A robot hand needs a gripping surface on its palm, for loads of up to 3 kg resting there and for handles pulled against it. It lies in a recess of the metal palm shell whose floor follows the curved skin 1.2 mm below it. Taking the wrist face's centre as datum, the recess's upper edge arches from about 63 mm at the little finger's side to 74 mm in the middle. The thumb's opening cuts into it from x = 0.4 mm toward the thumb side, between heights of about 5 and 57 mm. Three shell screws lie under it, so technicians must be able to lift it off and put it back. The thumb's rubber bellows is buttoned into the opening, and its hem covers about 2.5 mm of the gripping surface's rim there. Use is indoors, with some dust, and 500 hands are built a year.

Friction on smooth boxes and handles is the task, so I choose NBR and compression-mould it to the palm's curve. A flat sheet would have to stretch over the heel and would pull at its edges.

The pad fills the recess: 1.2 mm thick and flush with the skin, so no edge catches on goods. Its back is plain, for a transfer tape that peels off when the shell's screws are needed. The bellows' lip must come out of the opening first, because its hem holds the pad's rim down.

The face has fine grooves, 0.9 mm wide and 0.25 mm deep, at a pitch of 2.6 mm. That leaves ridges 1.7 mm wide, and 0.95 mm of rubber under each groove, enough to peel the pad without tearing it along a line. The grooves run in arcs about a point below the little finger, so they cross the palm in changing directions. Their walls follow the press direction and lift out of the mould. A plain margin keeps the edges at full thickness.

The part in build123d (millimetres):

```python
"""Palm pad."""

import math
from functools import cache
from build123d import *

FINGERS = {"Index": (29, 1.5, 83.5, 8, -4, 31, "Short"), "Middle": (10, 3, 87, 3.5, 0, 36, "Long"),
           "Ring": (-10, 3, 84.5, 1, 0, 34, "Long"), "Little": (-29, 1.5, 77.5, -5, 7, 28, "Short")}
PALM_ROWS = [(2.5, -21.3, 21.3, -20.8, 20.8, 2, 2, 0), (11, -27, 26.6, -20.3, 21.3, 2.2, 2.7, 0), (25, -32, 31, -18.3, 21.3, 2.5, 3.6, 0),
             (40, -34, 33.1, -16, 21.3, 2.8, 3.8, 0), (55, -35.1, 34.2, -14.2, 21.3, 3.1, 3.8, 0), (63, -35.7, 34.9, -13.3, 21.1, 3.4, 3.8, 0),
             (68, -36, 35.4, -12.4, 20.3, 3.8, 3.9, 0), (71.5, -36.2, 35.7, -11.2, 19, 4.2, 4.2, 0.03), (74, -36.3, 36, -9.7, 17.4, 4.6, 4.6, 0.18),
             (76, -36.4, 36.2, -8.5, 15.8, 5, 5, 0.48), (78, -36.5, 36.4, -7.7, 14.6, 5, 5, 0.76)]
KNUCKLE_Z, ARCH = 84, (86.8, 0.1, -0.0075)   # the arch of the knuckles, as a parabola in x
SEAM_Y = 4
SEAM_GAP = 0.05
CROWN = -7.5
PAD_T = 1.2
PAD_TOP_Y, PAD_SIDE_X = -6.5, -28
PAD_TOP, PAD_TOP_SLANT = [(-40, 61.7), (-32, 62.5), (-25.8, 64), (-16.4, 69.2), (0, 73.1), (15, 72.1), (26.3, 67.8), (40, 64.8)], 20
PAD_SIDE, PAD_SIDE_SLANT = [(-18, 1), (-12.2, 6.5), (-9.6, 12), (-8.7, 18), (-8.4, 26), (-7.3, 45), (-6.5, 63), (-6, 80)], 25
RIDGE_CENTRE, RIDGE_PITCH, RIDGE_W, RIDGE_DEEP, RIDGES = (-32, 59), 2.6, 0.9, 0.25, 22
THUMB_WINDOW = [(0.9, 12.5, 9), (13, 5.4, 9), (40, 5.6), (40, 54.5), (16, 56.7, 14), (0.4, 41, 14)]


def polar(r, angle, about=(0, 0)):
    return about[0] + r * math.cos(math.radians(angle)), about[1] + r * math.sin(math.radians(angle))


def turned(point, angle):
    return polar(math.hypot(*point), math.degrees(math.atan2(point[1], point[0])) + angle)


def moved(point, by):
    return point[0] + by[0], point[1] + by[1]


CUT, KEEP = Mode.SUBTRACT, Mode.INTERSECT
Y = Vector(0, 1, 0)


def in_palm(finger, across, along):
    """The (x, z) in the hand of a place beside and above a knuckle."""
    x, _, z, fan, *_ = FINGERS[finger]
    return moved(turned((across, along), -fan), (x, z))


def outline(corners):
    """A face through corners (u, v) or (u, v, radius)."""
    edges, spans = [], []
    for before, here, after in zip(corners[-1:] + corners[:-1], corners, corners[1:] + corners[:1]):
        p, r = Vector(*here[:2]), sum(here[2:])
        a, b = (Vector(*before[:2]) - p).normalized(), (Vector(*after[:2]) - p).normalized()
        half = math.acos(a.dot(b)) / 2
        spans.append((p + a * r / math.tan(half), p + (a + b).normalized() * (r / math.sin(half) - r), p + b * r / math.tan(half), r))
    for (start, middle, end, r), following in zip(spans, spans[1:] + spans[:1]):
        edges += [Edge.make_three_point_arc(start, middle, end)] if r else []
        edges += [Edge.make_line(end, following[0])] if (end - following[0]).length > 1e-6 else []
    return Face(Wire(edges))


def rect(u0, u1, v0, v1, r=0):
    return outline([(u0, v0, r), (u1, v0, r), (u1, v1, r), (u0, v1, r)])


def along_y(sketch, y0, y1, mode=Mode.ADD):
    """Extrudes a sketch in (x, z)."""
    extrude(Plane.XZ.offset(-y0) * sketch, y1 - y0, dir=Y, mode=mode)


def between(rows, z):
    """The row at z, on a smooth curve through rows that start with their z."""
    k = max([0] + [i for i, row in enumerate(rows[:-1]) if row[0] <= z])
    step = rows[k + 1][0] - rows[k][0]
    t = (z - rows[k][0]) / step
    rate = lambda i, c: (rows[min(i + 1, len(rows) - 1)][c] - rows[max(i - 1, 0)][c]) / (rows[min(i + 1, len(rows) - 1)][0] - rows[max(i - 1, 0)][0])
    return [(1 + 2 * t) * (1 - t) ** 2 * rows[k][c] + t * t * (3 - 2 * t) * rows[k + 1][c]
            + step * t * (1 - t) * ((1 - t) * rate(k, c) - t * rate(k + 1, c)) for c in range(len(rows[0]))]


def sewn(*skins):
    """The solid inside faces that meet at their edges."""
    return Solid(Shell([face for skin in skins for face in skin.faces()]))


def ease(t):
    t = min(max(t, 0), 1)
    return t * t * (3 - 2 * t)


def knuckle_line(x):
    """The height of the knuckles over x, in steps that are blended across the webs."""
    row = sorted(FINGERS.values())
    level = lambda f: f[2] - (x - f[0]) * math.tan(math.radians(f[3]))
    return level(row[0]) + sum((level(b) - level(a)) * ease((x - (a[0] + b[0]) / 2) / 12 + 0.5) for a, b in zip(row, row[1:]))


def web(x):
    """1 midway between two fingers, 0 at a finger."""
    row = sorted(in_palm(finger, 0, CROWN)[0] for finger in FINGERS)
    return max(ease(1 - abs(x - (a + b) / 2) / 8.5) for a, b in zip(row, row[1:]))


def row_height(z, x):
    arch = ARCH[0] + ARCH[1] * x + ARCH[2] * x * x
    return z + ease((z - 25) / 45) * (arch - KNUCKLE_Z) + ease((z - 62) / 14) * (knuckle_line(x) - arch)


def palm_section(z, wall, flat=None):
    """The palm's outline at a row, less a wall; flat lays it out at that height."""
    _, left, right, front, back, *fulls, sink = between(PALM_ROWS, z)
    edges, count = [], 40
    middle, half = (left + right) / 2, (right - left) / 2 - wall * math.hypot(1, (between(PALM_ROWS, z + 0.1)[1] - left) / 0.1)
    for side, depth, full in zip((-1, 1), (SEAM_Y - front - wall, back - SEAM_Y - wall), fulls):
        spots = [side * math.cos(math.pi * k / count) for k in range(count + 1)]
        points = [Vector(x := middle + half * u, SEAM_Y + side * depth * (1 - max(sink, 0) * web(x)) * max(1 - abs(u) ** full, 0) ** (1 / full), flat or row_height(z, x)) for u in spots]
        lead = (points[1] - points[0]).length
        edges.append(Edge.make_spline(points, [Y * side * lead, Y * -side * lead], parameters=list(range(count + 1)), scale=False))
    return Wire(edges)


@cache
def palm_body(wall=0):
    """The palm's skin, or what lies a wall's thickness under it."""
    first, last, count = PALM_ROWS[0][0] - 0.3 * (wall > 0), PALM_ROWS[-1][0], 22
    sections = [palm_section(first + (last - first) * t * (1.3 - 0.3 * t * t), wall) for t in (k / count for k in range(count + 1))]
    lid = palm_section(last, wall, 95)
    return sewn(Shell.make_loft(sections), Shell.make_loft([sections[-1], lid], True), Face(sections[0]), Face(lid))


@cache
def pad_room():
    """All that lies in front of the pad's recess."""
    top, side = (Face(Wire([Edge.make_spline([Vector(*p) for p in line]), *Wire.make_polygon([line[-1], *corners, line[0]], close=False).edges()]))
                 for line, corners in ((PAD_TOP, [(40, -10), (-40, -10)]), (PAD_SIDE, [(-70, 80), (-70, 1)])))
    with BuildPart() as part:
        loft([Plane.XZ.offset(-PAD_TOP_Y - run) * Pos(0, max(-run, 0) * math.tan(math.radians(PAD_TOP_SLANT))) * top for run in (-20, 0, 12)], ruled=True)
        extrude(Plane.YZ.offset(PAD_SIDE_X) * side, 80, dir=(*polar(1, PAD_SIDE_SLANT), 0), both=True, mode=KEEP)
        add(palm_body(PAD_T), mode=CUT)
    return part.part


@cache
def ridge_gaps():
    """The fine grooves between the pad's ridges, in rings about its corner under the little finger."""
    rings = [Face(Wire.make_circle(r + RIDGE_W / 2, Plane((*RIDGE_CENTRE, 0))), [Wire.make_circle(r - RIDGE_W / 2, Plane((*RIDGE_CENTRE, 0)))])
             for r in (RIDGE_PITCH * (k + 1.5) for k in range(RIDGES))]
    field = outline([(-23.2, 13), (-16, 5), (-4.5, 7), (-6, 32), (-1, 48), (9, 58), (21, 62), (29, 62), (29, 66.5), (15, 72), (0, 72.6), (-16, 69), (-25.5, 63.5), (-30.2, 62), (-27.2, 26)])
    with BuildPart() as part:
        for ring in rings:
            for strip in (ring & field).faces():
                along_y(strip, -30, 0)
        add(palm_body(RIDGE_DEEP), mode=CUT)
    return part.part


with BuildPart() as part:
    add(palm_body())
    add(pad_room(), mode=KEEP)
    along_y(rect(-50, 50, 0, 100), SEAM_Y - SEAM_GAP, 40, CUT)
    along_y(outline(THUMB_WINDOW), -30, 10, CUT)
    add(ridge_gaps(), mode=CUT)

result = part.part
```
